A welding torch's shock sensor has to be held beside a robot's tool flange. Measure from the centre of the flange's face, with z along the tool axis and x toward the torch. An aluminium bracket offers a flat top at z = 14, 30 mm wide and ending at x = 104. Two M5 screws come up through it at x = 94, y = ±7.5, and reach 12 mm past its top. Two 4 mm dowels stand 5 mm out of it at x = 88.5 and 99.5, y = 0. The sensor's rear pad, 30 mm wide from z = 36 to 84, lies at x = 107, behind a 3 mm insulating sheet. It has M6 threads at z = 48 and 72, and 5 mm dowel holes, 7 mm deep, at y = -9, z = 41 and at y = 9, z = 79. The sensor and its screws are at welding voltage. Each screw therefore sits in an insulating cup, 17.8 mm across, with an 8.8 mm stem; the cup's shoulder must rest at x = 95. The load is 60 N in any direction, on the torch's axis at x = 140, z = 110. The torch must return to the same place after removal. Output is 1,500 a year.

All faces are flat and square, so a length of 20 × 30 mm bar is nearly the finished part. It is 6061-T6, sawn to 71 mm, faced at the foot, drilled and reamed, then anodised.

It stands from z = 14 to 85, just past the sensor's pad. From the back, 18 mm seats go 11 mm deep to x = 95, and 9 mm holes carry on through the remaining 9 mm. That leaves 6 mm of metal beside each cup and between the two.

The lower cup is the weak section. The load acts 62 mm above it and 44.6 mm in front of its centroid, so the worst push of 60 N slants in the plane of post and torch, with a lever of 76.4 mm. It gives 4,584 N·mm / 911 mm³ = 5 MPa.

Two M5 threads in the foot hold the post, and two 4 mm dowels locate it. Two holes in the front take 5 mm ceramic dowels for the sensor, set diagonally 38 mm apart in height, so that location doesn't bridge the insulation.

CAD program (CadQuery, mm):

```python
"""Torch post."""

import math
import cadquery as cq

PITCH = {5: 0.8}
PIN_PLAY = 0.02  # of a dowel in the piece that slips onto it


def blind_hole(d, depth, pilot_d, pilot_depth):
    """The room of a tapped or reamed hole and the drill under it, from the origin up."""
    tip = pilot_depth + pilot_d / 2 * math.tan(math.radians(20))
    profile = [(0, 0), (d / 2, 0), (d / 2, depth), (pilot_d / 2, depth), (pilot_d / 2, pilot_depth), (0, tip)]
    return cq.Workplane("XZ").polyline(profile).close().revolve(360, (0, 0, 0), (0, 1, 0))


TORCH_PLATE = 14
POST_HALF = 15
POST_X = (84, 104)
POST_TO = 85
PAD_THICK = 3
POST_BOLTS = [(sum(POST_X) / 2, v) for v in (-7.5, 7.5)]
POST_THREAD = 20 - (TORCH_PLATE - 6) + 2 * PITCH[5]
POST_DOWELS = [(sum(POST_X) / 2 + u, 0) for u in (-5.5, 5.5)]
CUP_D = 18
CUP_FLOOR = 3
CUP_STEM = 9
CUP_X = 92
SENSOR_BOLTS = [(0, 48), (0, 72)]
SENSOR_DOWELS = [(-9, 41), (9, 79)]
SENSOR_DOWEL_DEPTH = (16 - PAD_THICK) / 2 + 0.5

post = cq.Workplane("XY", origin=(POST_X[0], 0, TORCH_PLATE)).box(
    POST_X[1] - POST_X[0], 2 * POST_HALF, POST_TO - TORCH_PLATE, centered=(False, True, False)
)

# post threads and dowel holes
thread = blind_hole(5, POST_THREAD, 4.2, POST_THREAD + 2 * PITCH[5])
for x, y in POST_BOLTS:
    post = post.cut(thread.translate((x, y, TORCH_PLATE)))
dowel_hole = blind_hole(4 + PIN_PLAY, 5.5, 3.8, 6.5)
for x, y in POST_DOWELS:
    post = post.cut(dowel_hole.translate((x, y, TORCH_PLATE)))

# shock sensor dowel holes
sensor_hole = blind_hole(5, SENSOR_DOWEL_DEPTH, 4.8, SENSOR_DOWEL_DEPTH + 1).rotate((0, 0, 0), (0, 1, 0), -90)
for y, z in SENSOR_DOWELS:
    post = post.cut(sensor_hole.translate((POST_X[1], y, z)))

# cup seats and stem holes
cup_face = cq.Workplane("YZ", origin=(POST_X[0], 0, 0)).pushPoints(SENSOR_BOLTS)
post = post.cut(cup_face.circle(CUP_D / 2).extrude(CUP_X + CUP_FLOOR - POST_X[0]))
post = post.cut(cup_face.circle(CUP_STEM / 2).extrude(POST_X[1] - POST_X[0] + 0.5))

result = post
```
